This is half of the shorter finger of a toy robot's pincer; a cover of the same outline closes it on the plane z = 0. Measure y along the forearm from the elbow and x from its middle.

The jaw turns on a pin at (14, 69), 4.6 mm thick at z = 0 and slightly thicker outward, between lugs that leave 3.6 mm each side of z = 0. A rod 3.6 mm thick moves it: its notch is 4.8 mm high and stands at (5.1, 67.7) when the jaw is shut. The rod moves 2.7 mm away from the elbow to open the jaw by 17 degrees, and loads it with up to 7.5 N. The wrist's plate, at y = 63.2, is there to stop the jaw at both ends.

The opposite jaw hooks over this one's tip at y = 115. Together they hold 25 g, including smooth things. Children will pull at it. We make 100,000 a year.

A hollow shell keeps the hand light, so I use ABS with 1.2 mm walls, injection moulded and open at z = 0. It bows outward to x = 30 and comes back to a tip at y = 114, just under the other jaw's hook.

The hub is 10 mm across and 3.4 mm high, leaving 0.2 mm to the lug, with a 4.9 mm hole for the pin. The tail reaches 9 mm from the pivot and ends in a round of 4.6 mm, which can roll in the rod's notch as the jaw swings. It is 1.8 mm thick here, half the rod.

Two round heels on the hub meet the wrist's plate, one when the jaw is shut and one at 17 degrees, so no separate stop is needed.

The arm from the hub to the shell, 8 mm wide and 3.4 mm high, ends on the shell's end wall. If a child pulls the tip sideways, along z, with 50 N at 38 mm from that wall, the arms of the two halves, 3.4 mm apart, take 50 x 38 / 3.4 = 559 N each. On the joined edges of a 1.2 mm wall, (8 + 2 x 3.4) x 1.2 = 17.8 mm², that would be 31 MPa, and ABS shears at about 25. So this end wall is 3 mm thick. It is thinner than the arm and hardly slows the shot, though it may leave a faint sink mark beside the wrist. I ask the cover's designer for the same 3 mm, as the cover's arm pulls just as hard. Each arm then has 14.8 x 3 = 44.4 mm² and bears 13 MPa. That holds only if the halves can't slide on each other, and their screws and spigots have 0.1 mm of play each way. Loose, each arm bends by itself under half of the 1900 N mm, at 950 / (8 x 3.4² / 6) = 62 MPa, and ABS yields at about 40. So the halves are also cemented together wherever they meet at z = 0, with the pin's hole kept clear: as one bar the arm bears 1900 / (8 x 6.8² / 6) = 31 MPa.

Six small upright ribs on the inner edge give soft or uneven things some hold. Smooth, hard things are held by friction alone: with the jaw shut the rod still gives it 5.5 N, so 5.5 x 8.9 / 45 = 1.1 N at the tip, and at a friction of 0.2 the two jaws carry 0.44 N, against the 0.25 N that 25 g weighs. Two posts take 1.7 mm tapping screws from the cover, and their 1 mm spigots line up the halves. Both are 3.6 mm thick. Near the tip, a post of 8 mm would fill the shell from wall to wall: beside 1.2 mm walls it would leave sink marks and slow down every shot. The thinner post stands about 1 mm clear of the side walls there, and a 0.8 mm rib to each of them steadies it.

CAD program (CadQuery, mm):

```python
"""Short jaw shell."""

import math
import cadquery as cq

THIN = 1.2
DRAFT, DEEP_DRAFT, SHELL_DRAFT = 1, 0.6, 1.5  # degrees: pads; ribs and bosses; shells at the seam
END_LEAN = 0.014  # draft of a shell's flat ends, as a slope
PLAY = 0.2
TALL = 60  # higher than any half shell
SCREW_D, SCREW_POST = 1.7, 3.6  # thread, its post
PILOT, PILOT_DEPTH, NEST = 0.8, 15, 1  # pilot hole as a share of the screw; its depth; how far a post nests in its well
JAW_AT = (14, 69)
JAW_SWING = 17
JAW_HUB_D = 10
JAW_HUB_Z = 3.4
JAW_PIN_D = 4.6
JAW_HEELS, JAW_HEEL_D = [(6, JAW_SWING - 36.5), (5.4, 222)], 4.4  # reach and angle of the heels that stop a jaw on the wrist plate, open and shut
SHORT_JAW = [(11.3, 77, 23, 74.5, 9.5, 3.5), (14, 82, 28, 79.5, 10.5, 3.5), (16, 88, 30, 88, 10.5, 3.5), (15, 94, 25.5, 97.5, 9.8, 3.5), (11.8, 101, 19, 105.5, 9.3, 3.5), (8, 107.5, 13.5, 111.5, 8.8, 3.5), (5.5, 112.3, 9, 114.2, 7.5, 3.5)]
SHORT_JAW_KNUCKLE = (20.3, 95)
KNUCKLE_D = 9.5
KNUCKLE_Z = 11
SHORT_JAW_SCREWS = [(20.5, 82.5), (14.7, 104.3)]
GRIP_RIBS = 6
ROOT_WALL = 3  # the shell's end wall, which the hub's arm joins
TIP_RIB, TIP_RIB_W = [(11.1, 102.1), (18.3, 106.5)], 0.8  # ties the post near the tip to both side walls
LEVER = 9
LEVER_END_D = 4.6
LEVER_T = 3.6


def polar(radius, angle, about=(0, 0)):
    return about[0] + radius * math.cos(math.radians(angle)), about[1] + radius * math.sin(math.radians(angle))


def pad(a, b, width, z0, z1, draft=DRAFT, grow=0):
    """A drafted bar from a to b, true to its outline at z0. It narrows toward z1; a negative draft widens it."""
    length, width = math.dist(a, b) + 2 * grow, width + 2 * grow
    if draft < 0:  # drawn from its wide end
        spread = 2 * (z1 - z0) * math.tan(math.radians(-draft))
        length, width, z0, z1, draft = length + spread, width + spread, z1, z0, -draft
    plane = cq.Plane(
        origin=((a[0] + b[0]) / 2, (a[1] + b[1]) / 2, z0),
        xDir=(b[0] - a[0], b[1] - a[1], 0),
        normal=(0, 0, z1 - z0),
    )
    return cq.Workplane(plane).rect(length, width).extrude(abs(z1 - z0), taper=draft)


def peg(at, d, z0, z1, draft=DRAFT):
    """A round pad, d across at z0."""
    length = z1 - z0
    if draft:
        solid = cq.Solid.makeCone(d / 2, d / 2 - length * math.tan(math.radians(draft)), length)
    else:
        solid = cq.Solid.makeCylinder(d / 2, length)
    plane = cq.Plane(origin=(*at, z0), xDir=(0.8, 0.6, 0), normal=(0, 0, 1))
    return cq.Workplane(obj=solid.moved(plane.location))


def spaced(rows, count):
    """So many rows at even steps, on curves that pass through the given ones without overshooting."""
    steps = [max(math.dist(a[:2], b[:2]), math.dist(a[2:4], b[2:4]), math.hypot(math.dist(a[:4], b[:4]) / 2, a[4] - b[4])) for a, b in zip(rows, rows[1:])]
    rates = [[(v - u) / h for u, v in zip(a, b)] for a, b, h in zip(rows, rows[1:], steps)]
    slopes = [rates[0], *([2 * p * q / (p + q) if p * q > 0 else 0 for p, q in zip(a, b)] for a, b in zip(rates, rates[1:])), rates[-1]]
    out = []
    for i in range(count):
        s, k = i * sum(steps) / (count - 1), 0
        while k < len(steps) - 1 and s > steps[k]:
            s, k = s - steps[k], k + 1
        t, h = s / steps[k], steps[k]
        out.append([(1 + 2 * t) * (1 - t) ** 2 * a + t * (1 - t) ** 2 * h * p + t * t * (3 - 2 * t) * b + t * t * (t - 1) * h * q for a, b, p, q in zip(rows[k], rows[k + 1], slopes[k], slopes[k + 1])])
    return out


def frame_of(row):
    a, b = complex(*row[:2]), complex(*row[2:4])
    return (a + b) / 2, (b - a) / abs(b - a)


def inset(rows, wall):
    """The rows of the surface that lies a wall further in; it stops a wall short of the ends."""
    fine, out = spaced(rows, 160), []

    def reach(spots):
        return min(size - math.sqrt(wall**2 - off**2) for size, off in spots if abs(off) < wall)

    for k, row in enumerate(fine):
        middle, across = frame_of(row)
        seen = [((complex(*r[:2]) - middle) / across, (complex(*r[2:4]) - middle) / across, r[4]) for r in fine[max(k - 30, 0):k + 31]]
        left, right = reach((-a.real, a.imag) for a, _, _ in seen), reach((b.real, b.imag) for _, b, _ in seen)
        high = reach((h, (a + b).imag / 2) for a, b, h in seen)
        gaps = [abs(((middle - frame_of(end)[0]) / frame_of(end)[1]).imag) if abs(k - i) < 50 else math.inf for i, end in ((0, fine[0]), (159, fine[-1]))]
        if min(left + right, high) > 1.2 and min(gaps) >= wall:
            a, b = middle - left * across, middle + right * across
            out.append((a.real, a.imag, b.real, b.imag, high, row[5]))
    return out


def arch(row, lean, flare):
    """The section of a row: an arch from rim to rim (fullness 2 is an ellipse, 4 nearly square), with draft on its legs."""
    (middle, across), half, high, power = frame_of(row), math.dist(row[:2], row[2:4]) / 2, row[4] + 1, 2 / row[5]
    narrow = min(flare * high, 0.4 * half)
    turns = [math.pi / 2 * (1 - math.cos(k * math.pi / 120)) for k in range(121)]
    rises = [abs(math.sin(t)) ** power if 0 < k < 120 else 0 for k, t in enumerate(turns)]
    fine = [(-(half - narrow * r) * math.copysign(abs(math.cos(t)) ** power, math.cos(t)), high * r) for t, r in zip(turns, rises)]
    run = [0]
    for p, q in zip(fine, fine[1:]):
        run.append(run[-1] + math.dist(p, q))

    def place(u, z):
        spot = middle + across * complex(u, lean * (z - 1))
        return cq.Vector(spot.real, spot.imag, z - 1)

    points = []
    for s in (run[-1] * k / 10 for k in range(11)):
        i = min(sum(r <= s for r in run), 120) - 1
        points.append(place(*(p + (q - p) * (s - run[i]) / (run[i + 1] - run[i]) for p, q in zip(fine[i], fine[i + 1]))))
    legs = [(place(narrow, way * high) - place(0, 0)).normalized() * (run[-1] / 10) for way in (1, -1)]
    return cq.Wire.assembleEdges([
        cq.Edge.makeSpline(points, tangents=legs, parameters=list(range(11)), scale=False),
        cq.Edge.makeLine(points[-1], points[0]),
    ])


def skin(rows, wall=0, below=0):
    """A smooth half body over the seam, through rows (x, y, x, y, height, fullness) from rim to rim, the first rim on the left.
    With a wall: the room inside it. below: how far it runs on under the seam."""
    count = min(2 * len(rows) + 2, 18)
    rows = spaced(inset(rows, wall) if wall else rows, count)
    slope, arches = math.tan(math.radians(SHELL_DRAFT)), []
    for k, row in enumerate(rows):
        a, b, across = rows[max(k - 1, 0)], rows[min(k + 1, count - 1)], frame_of(row)[1]
        moves = [(complex(*b[i:i + 2]) - complex(*a[i:i + 2])) / across for i in (0, 2)]
        steep = min(max(abs(m) / max(abs(m.imag), 0.01) for m in moves), 2.5)
        arches.append(arch(row, END_LEAN * (1 - 2 * k / (count - 1)), slope * steep))
    under = cq.Workplane("XY", origin=(0, 0, -below)).rect(400, 400).extrude(-10)
    return cq.Workplane(obj=cq.Solid.makeLoft(arches)).cut(under)


def pilot(at, z, depth=PILOT_DEPTH):
    return peg(at, PILOT * SCREW_D, z - 0.2, z + depth, DEEP_DRAFT)


JAW_TAIL = polar(LEVER, JAW_SWING / 2 + 180, JAW_AT)

root = frame_of(spaced(SHORT_JAW, 20)[1])[0]
grip = [row[:2] for row in spaced(SHORT_JAW, 20)[9:9 + GRIP_RIBS]]
heels = [polar(reach, turn, JAW_AT) for reach, turn in JAW_HEELS]

# The room inside the shell, less its end wall, screw posts and rib
room = skin(SHORT_JAW, THIN, below=0.5)
room = room.cut(pad(SHORT_JAW[0][:2], SHORT_JAW[0][2:4], ROOT_WALL, -1, TALL, -DEEP_DRAFT, ROOT_WALL / 2))
for at in SHORT_JAW_SCREWS:
    room = room.cut(peg(at, SCREW_POST, -NEST, TALL, -DEEP_DRAFT).cut(pilot(at, -NEST)))
tip_rib = pad(*TIP_RIB, TIP_RIB_W, -1, TALL, -DEEP_DRAFT).cut(peg(SHORT_JAW_SCREWS[1], SCREW_D, -2, PILOT_DEPTH, 0))  # keeps out of the pilot hole
room = room.cut(tip_rib)

# The shell with its knuckle and grip ribs
jaw = (
    skin(SHORT_JAW)
    .union(peg(SHORT_JAW_KNUCKLE, KNUCKLE_D, 0, KNUCKLE_Z))
    .union(peg(SHORT_JAW_KNUCKLE, KNUCKLE_D / 2, 1, KNUCKLE_Z + 0.8))
)
for at in grip:
    jaw = jaw.union(peg(at, 1.6, 0, 6, 2))

# Hub, arm, lever and heels
jaw = (
    jaw.union(peg(JAW_AT, JAW_HUB_D, 0, JAW_HUB_Z))
    .union(pad(JAW_AT, (root.real, root.imag), JAW_HUB_D - 2, 0, JAW_HUB_Z))
    .union(pad(JAW_AT, JAW_TAIL, 3, 0, LEVER_T / 2, 0))
    .union(peg(JAW_TAIL, LEVER_END_D, 0, LEVER_T / 2, 0))
)
for at in heels:
    jaw = jaw.union(peg(at, JAW_HEEL_D, 0, JAW_HUB_Z))

jaw = jaw.cut(room).cut(peg(JAW_AT, JAW_PIN_D + PLAY + 0.1, -1, 5, -DRAFT))

# Each post has a spigot that nests in its well
spigot = SCREW_POST - 0.4
for at in SHORT_JAW_SCREWS:
    nested = (
        cq.Workplane("XY", origin=(*at, -NEST))
        .circle(spigot / 2)
        .extrude(NEST)
        .faces("<Z")
        .edges()
        .chamfer(0.1 * spigot)
        .cut(pilot(at, -NEST))
    )
    jaw = jaw.union(nested)

result = jaw.mirror("XY")
```
